A rocker carrying a drive wheel swings on this pin, 2 degrees each way, all day long. The pin stands still in two lugs, each 12.7 mm thick with a 20 H7 bore, whose inner faces are 104 mm apart. Between them the rocker turns on two dry composite bushes for a 20 mm shaft. Each has 21.5 mm of bearing length and starts 0.5 mm from its lug.

The pin goes in from the outer side and must come out again for service. A 4.76 mm steel plate screwed flat against the outer lug's outside face has to stop it from turning and sliding. That plate's straight edge lies 6.2 mm from the pin's axis. Past the inner lug there are only 10 mm before the motor.

The pivot carries up to 4 kN, split about evenly between the bushes. Dusty indoor floor, no greasing. 120 a year.

Dry bushes want a smooth, straight shaft, so the pin is C45 bright bar, faced to length and ground centreless to 20 f7, 19.97 mm in the middle of the tolerance. It has no head or shoulder, so it can be ground straight through.

Each bush puts 2 kN on the pin 17.6 mm from the middle of its lug: 35 N m, or 45 MPa in bending. Bush pressure is 2,000 / (20 × 21.5) = 4.7 MPa.

The length is 142 mm. It stands 2 mm past the inner lug, well inside the 10 mm allowed, and 10.6 mm past the outer one. There a flat-bottomed slot, 5 mm wide and 4 mm deep, starts level with the lug's face. The locking plate drops in with 0.24 mm of side play and holds the pin both ways. The slot lies outside the lugs, so it takes none of the bending. Chamfers of 1 mm lead the pin through the bushes.

The model, in OpenSCAD:

```openscad
// Pivot pin.

$fn = 96;

SLAB = 12.7;
TRACK = 550;
WHEEL_OFFSET = 76;
HOUSING_X = TRACK / 2 - WHEEL_OFFSET;
ARM_X = HOUSING_X - SLAB;
PIN_D = 19.97;
PIVOT_L = 100;
PIVOT_X = ARM_X - 10;
BUSH_BORE = 20;
BUSH_T = 1.5;
END_PLAY = 0.5;
LUG_X = [PIVOT_X - BUSH_T - END_PLAY - SLAB, PIVOT_X + PIVOT_L + BUSH_T + END_PLAY];
PIN_FROM = LUG_X[0] - 2;
PIN_L = 142;
PIN_SLOT = 5;
PIN_SLOT_DEPTH = 4;
PIN_SLOT_AT = LUG_X[1] + SLAB - PIN_FROM;
CHAMFER = 1;

module chamfered_rod(d, l, c) {
    r = d / 2;
    rotate_extrude()
        polygon([[0, 0], [r - c, 0], [r, c], [r, l - c], [r - c, l], [0, l]]);
}

module pin() {
    difference() {
        chamfered_rod(PIN_D, PIN_L, CHAMFER);  // f7, ground
        translate([-PIN_D, BUSH_BORE / 2 - PIN_SLOT_DEPTH, PIN_SLOT_AT])  // the keeper's slot
            cube([2 * PIN_D, PIN_D, PIN_SLOT]);
    }
}

pin();
```
